- Closes the trough that holds two servos end to end in a rover's thigh. 30 a year, for dry indoor use.
- Datum: lift axis at x = 0, knee axis at x = 86; height is counted from the trough's edge.
- Trough: 32 wide, rounded to 21.5 about the knee. Holes for 2.2 mm screws at x = 15, 43 and 71, 13 to either side.
- Servo cases, 20 wide, stand 2.0 above the edge. On each axis a collar of 13 diameter stands 1.6 higher, with a gear cap of 10 diameter, 8 toward the thigh's middle.
- A nut sweeps round the hip end of the lift axis, 16.8 from it at its nearest, down to height 5.0.
- The shank's side turns at height 5.5 about the knee.
- Load: 14 N sideways from a collar.

There are 5.5 mm between the trough's edge and the turning shank, and the servos already fill 3.6 of them. The lid is therefore thick only where it can be. Two rails of 5 mm stand on the trough's edges, and a middle of 2.8 mm spans the cases with 0.2 mm to spare.

It is printed in PETG on its outer face, so the channel between the rails is open upward.

Collars and gear caps stand in openings with 0.2 mm all round. A collar that is pushed sideways soon meets the lid, which helps the ears to hold the servo.

At the knee the lid follows the trough's outline. At the lift axis it ends in a radius of 16 mm, 0.8 mm inside the sweeping nut. The trough's larger radius would rub on the nut, with no gap left.

Six screws hold it, their heads sunk 2 mm into the rails.

The part in CadQuery (millimetres):

```python
"""Thigh lid. The lift axis is at x = 0, z = 0. The trough's edge lies at y = -18.5, and height runs from there toward -y."""

import math

import cadquery as cq

SERVO_W = 20
COLLAR_D = 13
GEAR_CAP_D = 10
GEAR_CAP_X = -8
SERVO_PLAY = 0.25
THIGH_L = 86
THIGH_HALF, THIGH_H, THIGH_END_R, LID_T, LID_RAIL, LID_SINK = 23.5, 32, 21.5, 2.8, 5, 2
LID_SCREWS = [(x, z) for x in (15, THIGH_L / 2, THIGH_L - 15) for z in (-13, 13)]


def side_view(y):
    """Workplane with x outward and z up; it extrudes toward -y."""
    return cq.Workplane("XZ", origin=(0, y, 0))


half_h = THIGH_H / 2
end_x = THIGH_L + math.sqrt(THIGH_END_R**2 - half_h**2)

channel = (
    side_view(LID_T - THIGH_HALF)
    .rect(4 * THIGH_L, SERVO_W + 2 * SERVO_PLAY)
    .extrude(-LID_RAIL)
)

lid = (
    side_view(-THIGH_HALF)
    .moveTo(0, -half_h)
    .lineTo(end_x, -half_h)
    .threePointArc((THIGH_L + THIGH_END_R, 0), (end_x, half_h))
    .lineTo(0, half_h)
    .threePointArc((-half_h, 0), (0, -half_h))  # the horn screw's nut swings round this end
    .close()
    .extrude(-LID_RAIL)
    # The holes that the servo's collar and gear cap stand in
    .pushPoints([(0, 0), (THIGH_L, 0)])
    .circle(COLLAR_D / 2 + 0.2)
    .cutBlind(-LID_RAIL)
    .pushPoints([(-GEAR_CAP_X, 0), (THIGH_L + GEAR_CAP_X, 0)])
    .circle(GEAR_CAP_D / 2 + 0.2)
    .cutBlind(-LID_RAIL)
    .cut(channel)
    .pushPoints(LID_SCREWS)
    .cboreHole(2.4, 4.5, LID_SINK)
)

result = lid
```
